- Ties a toothed belt to a small lift slide, so that the slide follows the belt both ways without slip.
- Datum: the slide's flat face at x = 0, the belt's centreline at y = 0.
- Belt: GT2, 6 mm wide, 2 mm pitch, band 0.63 thick, teeth 0.75 high. Its back lies on the slide's face and its teeth point away from it.
- The slide offers two M3 threads at y = −6.5, z = ±4. Its face ends at y = 3.
- The belt's returning run has its tooth tips 12 mm from the face.
- Another piece on the slide begins at z = 8.5.
- Pull: 40 N at most, reversing at every stroke.
- The belt is endless and already fitted when this part goes on.
- 80 a year, in air with some acid vapour.

Friction alone would creep under a pull that reverses, so the clamp grips the teeth. Seven grooves at 2 mm pitch share 40 N, less than 6 N a tooth. They fit in a height of 15 mm, which stays 1 mm below the neighbour.

The belt lies in a recess 0.63 mm deep, exactly its band. The clamp's face therefore lands on the slide, metal on metal, and the screws can be tightened fully without crushing the belt. The grooves go 0.8 mm deeper, just more than a tooth's height.

Recess and grooves are open at the edge y = 3. A 1.2 mm cutter can run in from there, and the clamp slips sideways over the fitted belt. Both screws stand on the other side of the belt, with 1.5 mm of metal between their holes and the recess.

The block is 6 mm thick, so it and the 3 mm screw heads keep clear of the returning run. It is milled from 6061-T6 and anodised.

CAD program (CadQuery, mm):

```python
"""Belt clamp. Here the slide's face lies at x = 15.75 and the belt's centreline at y = 48; z = 0 is the clamp's lower end, 7.5 below the brief's z = 0."""

import math
import cadquery as cq


def pitch_radius(teeth, pitch):
    return teeth * pitch / (2 * math.pi)


CLEAR = {3: 3.4, 4: 4.5, 5: 5.5}
GT2 = {"pitch": 2, "inside": 0.25, "back": 0.38, "groove": 1.2, "depth": 0.75, "width": 6}
BELT_AT = (9, 48)
LIFT_TEETH = 20
LIFT_RADIUS = pitch_radius(LIFT_TEETH, GT2["pitch"])
CARRIAGE_X, CARRIAGE_Y = (BELT_AT[0] + LIFT_RADIUS + GT2["back"], 34), (22, 51)
CARRIAGE_SCREW_Y = (26, 41.5)
BELT_BAND = GT2["inside"] + GT2["back"]
CLAMP_Z, CLAMP_HEIGHT, CLAMP_THICK, CLAMP_FRONT = 398, 15, 6, 37.5
CLAMP_Y, CLAMP_GROOVES, CLAMP_GROOVE = BELT_AT[1] - 3.3, 7, (1.2, 0.8)  # grips seven teeth of the lift belt
CLAMP_SCREWS = [(CARRIAGE_SCREW_Y[1], CLAMP_Z + CLAMP_HEIGHT / 2 + z) for z in (-4, 4)]

right, back = CARRIAGE_X[0], CARRIAGE_Y[1]
clamp = cq.Workplane("XY", origin=(right - CLAMP_THICK, CLAMP_FRONT, 0)).box(
    CLAMP_THICK, back - CLAMP_FRONT, CLAMP_HEIGHT, centered=False
)
clamp = clamp.cut(
    cq.Workplane("XY", origin=(right - BELT_BAND, CLAMP_Y, 0)).box(
        BELT_BAND, back - CLAMP_Y, CLAMP_HEIGHT, centered=False
    )
)
clamp = clamp.cut(
    cq.Workplane("YZ", origin=(right, back, CLAMP_HEIGHT / 2))
    .rarray(1, GT2["pitch"], 1, CLAMP_GROOVES)
    .slot2D(2 * (back - CLAMP_Y), CLAMP_GROOVE[0])
    .extrude(-BELT_BAND - CLAMP_GROOVE[1])
)
clamp = clamp.cut(
    cq.Workplane("YZ", origin=(right, 0, 0))
    .pushPoints([(y, z - CLAMP_Z) for y, z in CLAMP_SCREWS])
    .circle(CLEAR[3] / 2)
    .extrude(-CLAMP_THICK)
)

result = clamp
```
